Below a drone's side cover there is an open strip between the front and rear arms. Close it, carry the cover's lower edge, and let the arms swing down past the ends.

Origin at the aircraft's centre, x outward, heights from the floor. The cover has a 2.2 mm wall and ends at 592. Its side face lies at x = 207 and steps out to 214 in the middle 120 mm. Near the arms it follows shoulders that run out along both 45 degree diagonals to 312 mm, narrowing from 55 to 45 mm either side of the arm's line. Each arm needs a slot 47 mm wide.

The frame plate's underside is at 578.5, with M4 nuts at (192, ±90). Two 3.5 mm tapping screws come down through the cover at (214, ±110). Only air, spray and handling load it. 200 a year, painted to match.

The outline has to continue a moulded cover through steps and shoulders, yet 200 a year don't justify a mould. So the skirt is printed in PA12 and painted.

It is a strip 17 mm high, from 575 to 592, with the cover's 2.2 mm wall and the same slight draft, so the two surfaces run on across the seam. Two tabs, 2.5 mm thick and 32 mm long, reach under the frame plate and have 4.5 mm holes for screws from below. Two lugs stand out from the side face under the cover's screws. Their 2.8 mm holes let the tapping screws cut their own thread.

The ends reach round the shoulders to the arm slots and would be floppy as bare wall. A flat 2.5 mm lip inside the strip ties them to the long side. It stops about 32 mm from each arm's line, outside the slot.

The part in build123d (millimetres):

```python
"""Flank skirt."""

import math
from functools import cache
from build123d import *

CORNER_ANGLES = (-45, 45, 135, 225)
PLATE = 2.5
DECK, ROOF = 581, 648  # top of the lower plate, underside of the upper one
BELLY, ROOF_TOP = DECK - PLATE, ROOF + PLATE
CLEAR = {3: 3.4, 4: 4.5, 5: 5.5, 6: 6.6}
ARM_Z = 620
WALL = 2.2
LEAN = math.tan(math.radians(1))
SPINE_X = 88
SKIRT_Z, SEAM_Z, EAVE_Z, FLANK_X, END_Y = 575, 592, 658, 207, 212
SHOULDER_U, SHOULDER_SLOT, SHOULDER_ARCH, BAND_Y = 311, 46, ARM_Z + 2, 62
BLEND, RECESS_R, SADDLE_Y, SHOULDER_RIM = 2, 5, 58, (9, 1.8)  # the rim round a shoulder's end: wide, proud
COVER_LUGS = [(214, -110), (214, 110), (113, -219), (113, 219)]
SKIRT_SCREWS = [(192, -90), (192, 90), (134, -197), (134, 197)]
CUT, KEEP = Mode.SUBTRACT, Mode.INTERSECT
X, Y, Z = Vector(1, 0, 0), Vector(0, 1, 0), Vector(0, 0, 1)


def shape(points, wall=0, r=0):
    """A polygon, drawn in by a wall, its corners rounded."""
    area = sum(a[0] * b[1] - a[1] * b[0] for a, b in zip(points, [*points[1:], points[0]]))
    with BuildSketch(mode=Mode.PRIVATE) as sketch:
        Polygon(*(points if area > 0 else points[::-1]), align=None)
        if wall:
            offset(amount=-wall, kind=Kind.INTERSECTION)
        if r:
            fillet(sketch.vertices(), r)
    return sketch.sketch


def oblong(x0, x1, y0, y1, r=0):
    return shape([(x0, y0), (x1, y0), (x1, y1), (x0, y1)], r=r)


def figure(kind, *sizes):
    with BuildSketch(mode=Mode.PRIVATE) as sketch:
        kind(*sizes)
    return sketch.sketch


def both(half):
    """Half an outline, and its mirror image across the second axis."""
    return [*half, *[(-a, b) for a, b in reversed(half)]]


def drafted(half, z0, z1):
    """A moulded width, given at z0, that narrows toward z1."""
    return both([(half, z0), (half - abs(z1 - z0) * LEAN, z1)])


def along_x(sketch, x0, x1, mode=Mode.ADD):
    extrude(Plane.YZ.offset(x0) * sketch, x1 - x0, dir=X, mode=mode)


def along_y(sketch, y0, y1, mode=Mode.ADD):
    extrude(Plane.XZ.offset(-y0) * sketch, y1 - y0, dir=Y, mode=mode)


def along_z(sketch, z0, z1, mode=Mode.ADD):
    extrude(Plane.XY.offset(z0) * sketch, z1 - z0, dir=Z, mode=mode)


def block(x0, x1, y0, y1, z0, z1, mode=Mode.ADD, r=0):
    along_z(oblong(x0, x1, y0, y1, r), z0, z1, mode)


def rod(d, at, along, length, mode=Mode.ADD):
    with Locations(Plane(at, z_dir=along)):
        Cylinder(d / 2, length, align=(Align.CENTER, Align.CENTER, Align.MIN), mode=mode)


OPEN = SKIRT_Z - 20  # skins run on below the skirt and are trimmed


def blend(edges, w):
    """Only the outside of a skin is blended."""
    if not w:
        fillet(edges, BLEND)


def shoulder_skin(w):
    """Shoulder, rim, pad and rib of one corner, drawn in by w."""
    end, (wide, proud) = SHOULDER_U + 1.2, SHOULDER_RIM
    section = lambda half, top: shape(both([*drafted(half, OPEN, top - 14)[:2], (half - 9, top)]), w)
    with BuildPart(mode=Mode.PRIVATE) as skin:
        loft([Plane.YZ.offset(u) * section(half, EAVE_Z) for u, half in ((205, 56), (end - wide / 2 - 1, 42.7))])
        fillet(skin.edges().filter_by_position(Axis.Z, EAVE_Z - 20, EAVE_Z + 1).filter_by_position(Axis.X, 220, end - wide), 4 - w)
        with BuildPart(mode=Mode.PRIVATE) as rim:
            along_x(section(43 + proud, EAVE_Z + proud), end - 2 * wide, end + 1)
            along_y(shape([(end - wide - 3 + w, OPEN), *drafted(end - w, OPEN, 720)[:2], (end - wide - 3 + w + (720 - OPEN) * LEAN, 720)]), -60, 60, KEEP)
            blend(rim.edges().filter_by_position(Axis.Z, OPEN + 10, 720), w)
        with BuildPart(mode=Mode.PRIVATE) as pad:
            loft([Plane.YZ.offset(u) * shape(both([*drafted(half, EAVE_Z - 8, EAVE_Z + 5)[:2], (half - 9, top)]), w) for u, half, top in ((190, 28, 680), (SHOULDER_U - 5, 25, 672))])
            along_y(shape(drafted(SHOULDER_U - 6 - w, EAVE_Z - 8, 720)), -60, 60, KEEP)
            blend(pad.edges().filter_by_position(Axis.Z, EAVE_Z - 6, 720).filter_by_position(Axis.X, 200, end), w)
        with BuildPart(mode=Mode.PRIVATE) as rib:
            along_y(shape([(149, 666), (150, 688), (163, 700), (236, 692), (256, 672), (257, 666)], w), -10, 10)
            along_x(shape(drafted(9.4 - w, 660, 720)), 140, 260, KEEP)
            blend(rib.edges().filter_by_position(Axis.Z, 667, 720), w)
        add([rim.part, pad.part, rib.part])
    return skin.part


@cache
def side_skin(w):
    """The right side of the body, drawn in by w."""
    flank, inner = drafted(FLANK_X + 0.4, OPEN, SEAM_Z + 8)[:2], [(SPINE_X + 0.2 + (z - SEAM_Z) * LEAN, z) for z in (690, OPEN)]
    with BuildPart(mode=Mode.PRIVATE) as ramp:
        along_y(shape([(268 - w, EAVE_Z - 1 - w), (330, EAVE_Z - 1 - w), (330, 720), (100, 720 - w)]), -150, 150)
        extrude(Plane.XY.offset(720) * oblong(201 - w, 330, -34 - w, 34 + w, RECESS_R + w), 720 - EAVE_Z - 3 + w, dir=-Z, taper=1)  # trough round the pad
    with BuildPart(mode=Mode.PRIVATE) as band:
        along_y(shape([(110, OPEN), *[(x + 7, z) for x, z in flank], (FLANK_X + 2, EAVE_Z + 3), (174, 688), (124, 694), (112, 686)], w), -BAND_Y - 8, BAND_Y + 8)
        extrude(Plane.XY.offset(OPEN) * shape([(100, -BAND_Y + 6), (FLANK_X - 5, -BAND_Y - 4), (FLANK_X + 14, -BAND_Y + 8), (FLANK_X + 14, BAND_Y - 8), (FLANK_X - 5, BAND_Y + 4), (100, BAND_Y - 6)], w), 720 - OPEN, taper=1, mode=KEEP)
        blend(band.edges().filter_by_position(Axis.Z, OPEN + 1, 720), w)
    with BuildPart(mode=Mode.PRIVATE) as saddle:
        along_y(shape([(SPINE_X + 3, 670), (SPINE_X + 3.5, 691), (104, 697), (134, 696.5), (146, 688), (147, 670)], w), -SADDLE_Y - 5, SADDLE_Y + 5)
        along_x(shape(both([(SADDLE_Y + 4, 660), (SADDLE_Y - 6, 710)]), w), SPINE_X, 150, KEEP)
        blend(saddle.edges().filter_by_position(Axis.Z, 671, 720), w)
    with BuildPart(mode=Mode.PRIVATE) as grip:
        along_y(shape([(FLANK_X + 12, 614), (FLANK_X - 1, 620), (FLANK_X - 4.5, EAVE_Z - 1), (185, 672), (184, 690), (FLANK_X + 12, 690)], -w), -45, 45)
        along_x(shape(drafted(39 + w, 700, 600)), 170, 230, KEEP)
        fillet(grip.edges().filter_by(lambda e: abs(e.center().Y) > 1 and e.center().X < FLANK_X + 8 and e.center().Z < 688), RECESS_R / 2 + w)
    with BuildPart(mode=Mode.PRIVATE) as skin:
        along_y(shape([*flank, (FLANK_X - 5, EAVE_Z - 2), (168, 682), *inner], w), -END_Y - 5, END_Y + 5)
        along_x(shape(both([*drafted(END_Y + 0.4, OPEN, EAVE_Z - 2)[:2], (130, 704)]), w), SPINE_X - 5, FLANK_X + 5, KEEP)
        blend(skin.edges().filter_by_position(Axis.Z, EAVE_Z - 3, 720).filter_by_position(Axis.X, SPINE_X + 5, FLANK_X), w)
        for a in CORNER_ANGLES[:2]:
            add(Rot(0, 0, a) * ramp.part, mode=CUT)
        for a in CORNER_ANGLES[:2]:
            add(Rot(0, 0, a) * shoulder_skin(w))
        add([band.part, saddle.part])
        add(grip.part, mode=CUT)
    return skin.part


def side_shell(z0, z1):
    slot = Pos(0, SHOULDER_ARCH) * figure(Circle, SHOULDER_SLOT / 2) + shape(drafted(SHOULDER_SLOT / 2 + (SHOULDER_ARCH - OPEN) * LEAN, OPEN, SHOULDER_ARCH))
    with BuildPart(mode=Mode.PRIVATE) as shell:
        add(side_skin(0))
        add(side_skin(WALL), mode=CUT)
        block(0, 300, -300, 300, z0, z1, KEEP)
        along_x(shape(drafted(END_Y - 2 * WALL, OPEN, ROOF_TOP + 3.5)), SPINE_X - 5, SPINE_X + 5, CUT)  # the frame passes under its inner wall
        for a in CORNER_ANGLES[:2]:
            extrude(Rot(0, 0, a) * (Plane.YZ.offset(SHOULDER_U - 10) * slot), 12, mode=CUT)
    return shell.part


LUG_W = 16
LUG_TUBE = 7.6


def lug(place, high, hole, wide=LUG_W):
    """A screw lug that stands out along y of its place. Above the seam it is cored from below, round a tube for the screw."""
    outline = both([(wide / 2, -8.8), (wide / 2 - 1, 7.2)])
    extrude(place * shape(outline, r=2), high, taper=1)
    if hole > 3:
        extrude(place * (shape(outline, WALL - 0.4, 1) - figure(Circle, LUG_TUBE / 2)), high - WALL, taper=0.6, mode=CUT)
    extrude(place * figure(Circle, hole / 2), high, taper=-0.6 * (hole > 3), mode=CUT)


def cover_lugs(z0, z1, hole):
    for x, y in COVER_LUGS:
        lug(Pos(x, y, z0) * Rot(0, 0, -90 if x > FLANK_X else 180 * (y < 0)), z1 - z0, hole)


def skirt(x0, x1, y0, y1, tabs):
    """One of the three strips under a side cover, between the arms' slots."""
    with BuildPart(mode=Mode.PRIVATE) as strips:
        add(side_shell(SKIRT_Z, SEAM_Z))
        cover_lugs(SKIRT_Z + 1, SEAM_Z, 2.8)
    with BuildPart() as strip:
        add(strips.solids().sort_by_distance((*tabs[0], SEAM_Z))[0])
        for x, y in tabs:
            block(x + x0, x + x1, y + y0, y + y1, BELLY - PLATE, BELLY, r=1)
            rod(CLEAR[4], (x, y, BELLY), -Z, PLATE, CUT)
    return strip.part


@cache
def make_flank_skirt():
    with BuildPart(mode=Mode.PRIVATE) as lip:  # stiffens the strip's free ends
        along_z(shape([(x, s * (x - 46)) for s, x in ((1, FLANK_X - 9), (1, 260), (-1, 260), (-1, FLANK_X - 9))]), BELLY - PLATE, BELLY)
        add(side_skin(WALL / 2), mode=KEEP)
    with BuildPart() as strip:
        add([skirt(-7, FLANK_X - 1 - SKIRT_SCREWS[0][0], -16, 16, SKIRT_SCREWS[:2]), lip.part])
    return strip.part


result = make_flank_skirt()
```
